A sealed motor controller on a spraying drone loses an estimated 40 W in a full-load hover, and its flat face, 60 mm wide and 38 mm high, should stay within 40 K of the passing air. The part goes on that face inside an upright duct that leaves 51.2 mm of width and 24.4 mm of depth from the face, with air drawn upward by the rotor. The air carries damp, dust and pesticide mist, the part must stay on under constant vibration, and the yearly need is 7,500.

The target is 40 W / 40 K = 1 W/K, in a duct barely 24 mm deep. That calls for a lot of area at little weight. Strip folded into fins gives both, where an extruded sink would need thicker fins.

I fold 0.3 mm 3003-H14 strip, which bends without cracking, into 21 fins at 2.5 mm pitch. They are 24 mm high and 36 mm long, so their two sides offer 21 × 2 × 24 × 36 = 36,000 mm². The gaps of 2.2 mm run upward with the air.

The folds alternate, so every second web lies flat on the controller. These webs are bonded with conductive epoxy, which needs no screw holes in the sealed case. Anodising protects the thin strip from spray. I estimate 1.3 W/K, to be tested with the real airflow and with dirt in the gaps.

The part in build123d (millimetres):

```python
"""Heat sink. Folded strip, bonded on the controller with conductive epoxy: 1.3 W/K in the duct's air. Drawn lying down: the controller's face is at z = 0, and +y points up the duct, with the air."""

from build123d import *

SINK_T, SINK_PITCH, SINK_FINS, SINK_H, SINK_L = 0.3, 2.5, 21, 24, 36  # folded fins on the controller's face

with BuildPart() as sink:
    with BuildSketch(Plane.XZ):
        for k in range(SINK_FINS):
            with Locations((k * SINK_PITCH, SINK_H / 2)):
                Rectangle(SINK_T, SINK_H)
        for k in range(SINK_FINS - 1):
            with Locations(((k + 0.5) * SINK_PITCH, SINK_T / 2 if k % 2 else SINK_H - SINK_T / 2)):
                Rectangle(SINK_PITCH, SINK_T)
    extrude(amount=-SINK_L)

result = sink.part
```
